A suction cup hangs on a 12 mm steel stem that slides 30 mm up and down in a guide and must be steadied near the guide's lower end. The guide has a pocket, 20.5 mm in diameter and 40 mm deep, open at the bottom. In it a spring, 17 mm outside, pushes the stem down with up to 33 N. This piece goes between spring, stem and pocket, and rides on a 24 mm washer on the stem. When the cup is pressed fully up, that washer must strike the guide itself. There is dust and no lubrication. With eight cups a machine, 1600 are needed yearly.

It has to slide dry on steel and carries little, so I turn it from acetal. It is a cup with a 3 mm floor. The 12.1 mm hole in the floor steadies the stem, and the outside, at 20.2 mm, slides in the pocket with 0.15 mm all round.

The length decides two things. At 39 mm it is 1 mm shorter than the pocket, so the washer meets steel and the plastic is never crushed. With the stem fully down, 9 mm of it is still inside the pocket to guide it. The 17.5 mm bore holds the spring straight with 0.25 mm all round and leaves a 1.35 mm wall. Both bores and the outside are cut in one chucking, so they are concentric.

The model, in build123d:

```python
"""Spring thimble."""

from build123d import *

EDGE = 0.5  # chamfer of turned edges
POCKET_D, POCKET_L = 20.5, 40  # the spring's thimble slides here, so that the stem bears at both ends of its guide
THIMBLE_D, THIMBLE_L, THIMBLE_BORE, THIMBLE_FLOOR = POCKET_D - 0.3, POCKET_L - 1, 17.5, 3
STEM_D = 12
STEM_HOLE = STEM_D + 0.1
ON = (Align.CENTER, Align.CENTER, Align.MIN)

with BuildPart() as thimble:
    Cylinder(THIMBLE_D / 2, THIMBLE_L, align=ON)
    chamfer(thimble.edges().sort_by(Axis.Z)[-1], EDGE)
    with Locations((0, 0, THIMBLE_L)):
        CounterBoreHole(STEM_HOLE / 2, THIMBLE_BORE / 2, THIMBLE_L - THIMBLE_FLOOR)

result = thimble.part
```
